Design the main shell of an electrical box that rides on a welding station's platform. It holds the drives and switchgear of three axes. Two separate end plates, 4 mm thick, and a lid complete it.

- Contents: a mounting plate 520 × 370 × 6 mm on the floor, with units up to 200 mm high, plugs 10 mm above them, and leads crossing over the top.
- Four M6 screws on a 490 × 340 mm rectangle pass through the mounting plate and the floor into the shelf.
- Shelf: 645 × 475 mm.
- About 300 W of heat leaves through a filter on the back. It needs a 116 mm opening and four M4 screws on a 105 mm square, centred 60 mm right of the middle, seen from the front, and 150 mm above the shelf.
- Earth: the box holds 400 V gear. An M8 weld stud inside the front wall, 220 mm left of the middle, seen from the front, and 200 mm above the shelf, takes the earth lead.
- Dust and spatter outside; 40 a year.

With only 40 a year I want no tooling, and few seams for dust to enter. Floor, front and back are therefore one sheet of 2 mm DC01, laser-cut and bent twice to a channel. Only the two ends need welded seams.

The channel is 542 mm long, so that with the 4 mm end plates the box measures 550 mm. It is 400 mm deep, which leaves 13 mm in front of and behind the mounting plate and keeps that plate off the bends. The walls are 268 mm high. The plugs end 218 mm up, so 50 mm is left for the leads.

The thin floor carries little, because the screws clamp mounting plate, floor and shelf together. The back has the full 116 mm opening and four 4.5 mm holes, cut flat before bending. The shell is powder coated after the ends and the earth stud are welded on. The stud and its collar are masked, so that the earth lug sits on bare metal.

The part in build123d (millimetres):

```python
"""Box body. Floor, front and back in one sheet."""

from build123d import *

PX = (1, 0, 0)
PY = (0, 1, 0)
MY = (0, -1, 0)
PZ = (0, 0, 1)
MZ = (0, 0, -1)
SIDES = (-1, 1)
CUT = Mode.SUBTRACT


def spot(point, z=PZ, x=None):
    """A place whose z axis points along z."""
    return Location(Plane(point, x_dir=x or (PY if abs(z[0]) == 1 else PX), z_dir=z))


def corners(dx, dy):
    return [(i * dx / 2, j * dy / 2) for i in SIDES for j in SIDES]


CLEAR = {3: 3.4, 4: 4.5, 5: 5.5, 6: 6.6, 8: 9, 10: 11, 12: 13.5, 16: 17.5, 20: 22}
PALE_BOX = (550, 400, 268)
BOX_T = 2
BOX_END_T = 4
BOX_HOLES = corners(490, 340)
FAN_HOLES = corners(105, 105)
VENT = 116
VENT_AT = (60, 150)


def about(size, middle=0):
    return (middle - size / 2, middle + size / 2)


def rod(d, z0, z1, mode=Mode.ADD):
    with Locations((0, 0, (z0 + z1) / 2)):
        Cylinder(d / 2, abs(z1 - z0), mode=mode)


def bore(d, z0, z1):
    rod(d, z0, z1, CUT)


def holes(points, d, z0, z1):
    with Locations(*points):
        bore(d, z0, z1)


def outline(points):
    """A face through (x, y) corners; a third figure rounds that corner."""
    with BuildSketch() as s:
        area = sum(a[0] * b[1] - b[0] * a[1] for a, b in zip(points, points[1:] + points[:1]))
        Polygon(*[p[:2] for p in (points if area > 0 else points[::-1])], align=None)
        for p in points:
            if len(p) > 2:
                fillet(s.vertices().sort_by_distance((p[0], p[1], 0))[0], p[2])
    return s.sketch


def prism(face, z0, z1, mode=Mode.ADD, taper=0):
    """A sketch drawn from z0 to z1; with taper it narrows toward z1."""
    add(extrude(Pos(0, 0, z0) * face, abs(z1 - z0), dir=PZ if z1 > z0 else MZ, mode=Mode.PRIVATE) if not taper else
        Solid.extrude_taper((Pos(0, 0, z0) * face).face() if z1 > z0 else -(Pos(0, 0, z0) * face).face(), (0, 0, z1 - z0), taper), mode=mode)


def strip(points, t, r):
    """The section of a bent sheet along its middle line, with inside radius r."""
    points = [Vector(p) for p in points]
    ways = [(b - a).normalized() for a, b in zip(points, points[1:])]
    normals = [Vector(-w.Y, w.X) for w in ways]
    sides = []
    for s in SIDES:
        side = [tuple(points[0] + normals[0] * s * t / 2)[:2]]
        for p, u, v, m, n in zip(points[1:], ways, ways[1:], normals, normals[1:]):
            side.append((*tuple(p + (m + n) * (s * t / 2 / (1 + m.dot(n))))[:2], r if u.cross(v).Z * s > 0 else r + t))
        sides.append(side + [tuple(points[-1] + normals[-1] * s * t / 2)[:2]])
    return outline(sides[0] + sides[1][::-1])


def folded(points, t, r, length):
    """A sheet bent along y; points are its middle line in (x, z)."""
    with Locations(spot((0, 0, 0), MY)):
        prism(strip(points, t, r), *about(length))


def channel(size):
    length, w, h, t = size
    folded([((t - w) / 2, h), ((t - w) / 2, t / 2), ((w - t) / 2, t / 2), ((w - t) / 2, h)], t, t, length)


def vents(t):
    bore(VENT, 0, t)
    holes(FAN_HOLES, CLEAR[4], 0, t)


with BuildPart() as p:
    with Locations(Rot(0, 0, 90)):
        channel((PALE_BOX[0] - 2 * BOX_END_T, *PALE_BOX[1:], BOX_T))
    holes(BOX_HOLES, CLEAR[6], 0, BOX_T)
    with Locations(spot((VENT_AT[0], PALE_BOX[1] / 2, VENT_AT[1]), MY)):  # the air leaves at the back
        vents(BOX_T)

result = p.part
```
